Three posts on a 190 mm circle carry the spindle housing of a 200 mm wafer chuck above its cast table, and set its tilt. One degree of turn should move the wafer's edge by about a micron.

Measure up from the table's top. The table is 30 mm thick and can be tapped right through. The housing's flange, of stainless steel, lies at 92 to 117 mm and can be tapped too. Both threads may be up to M24, and each is locked by a nut 12 mm thick. The housing comes down with the posts already in its flange; they are then turned down into the table. A belt drive fills the space between the posts up to 48 mm, and a spanner must get at them above it.

The belt pulls the housing sideways with 1.13 kN and grinding drags with up to 260 N, while the wheel turns at up to 100 Hz, so the posts must be stiff. The place can get damp. Yearly: 120.

No single thread is fine enough, so the post is a differential screw: M24 × 2 in the table and M24 × 1.5 in the flange. A turn lifts the flange by 0.5 mm, a degree by 1.4 µm. The line through the other two posts is 142.5 mm away, so the wafer's edge, 100 mm out, moves 1.4 × 100 / 142.5 = 1 µm against its centre.

The lower thread goes 20 mm into the table. The upper one starts 20 mm below the flange, so the post can first be screwed up by 15 mm, with 5 mm to spare. Ten turns, with all three posts in step, then take it 20 mm down into the table and lower the flange by 5 mm into place. It ends at 133 mm, 4 mm above the lock nut.

Stiffness sets the thickness. Between the threads the post is 30 mm, 2.4 times as stiff as 24 mm. In the 21.4 mm run-out groove, belt and drag give only 1,390 N / 3 × 37 mm / 962 mm³ = 18 MPa.

Flats of 27 mm lie at 50 to 66 mm, above the belt.

It is turned from 304 bar against the damp. Stainless threads seize in stainless, so they run in paste.

CAD program (CadQuery, mm):

```python
"""Tilt post. 
 The three hold the chuck sideways with about 100 N a micron, so that it sways at well over twice the wheel's top speed.
A spanner reaches its flats above the belt. Origin: on its axis, level with the table's top (SLIDER_TOP)."""

import cadquery as cq

Y_GUIDE = dict(w=23, h=22, length=840, pitch=60, m=6, seat=13, block_w=48, block_l=84, top=40, holes=35)
Y_RAIL_Z = 570
SLIDER_Z, SLIDER_T = Y_RAIL_Z + Y_GUIDE["top"], 30
SLIDER_TOP = SLIDER_Z + SLIDER_T
TILT_POST_D = 30
TILT_THREAD = 24
TILT_STUD = 20
TILT_NUT_H = 12
TILT_SHOULDER = 19
TILT_FLATS = (50, 66)
POST_FLAT_DEPTH = 1.5
HOUSING_Z = 716
HOUSING_FLANGE = (16, 41)


def shaft(d, a, b, chamfer):
    return (
        cq.Workplane("XY", origin=(0, 0, a))
        .circle(d / 2)
        .extrude(b - a)
        .edges("%CIRCLE")
        .chamfer(chamfer)
    )


def relief(d, z, width, depth=0.3):
    """A groove beside a shoulder, in which a thread or the grinding wheel runs out."""
    return (
        cq.Workplane("XY", origin=(0, 0, min(z, z + width)))
        .circle((d + 0.1) / 2)
        .circle(d / 2 - depth)
        .extrude(abs(width))
    )


def flats(across, a, b):
    """Two flats on a shaft, square to x."""
    return (
        cq.Workplane("XY", origin=(0, 0, a))
        .pushPoints([(-across, 0), (across, 0)])
        .rect(across, 2 * across)
        .extrude(b - a)
    )


def tilt_thread():
    """The upper thread."""
    flange = [HOUSING_Z - SLIDER_TOP + z for z in HOUSING_FLANGE]
    return flange[0] - TILT_STUD, flange[1] + TILT_NUT_H + 4


low, top = tilt_thread()
result = (
    shaft(TILT_THREAD, -TILT_STUD, top, 1.2)
    .union(shaft(TILT_POST_D, TILT_SHOULDER, low - 3, 0.5))
    .cut(relief(TILT_THREAD, TILT_SHOULDER, -4, 1.3))
    .cut(relief(TILT_THREAD, low, -3, 1))
    .cut(flats(TILT_POST_D - 2 * POST_FLAT_DEPTH, *TILT_FLATS))
)
```
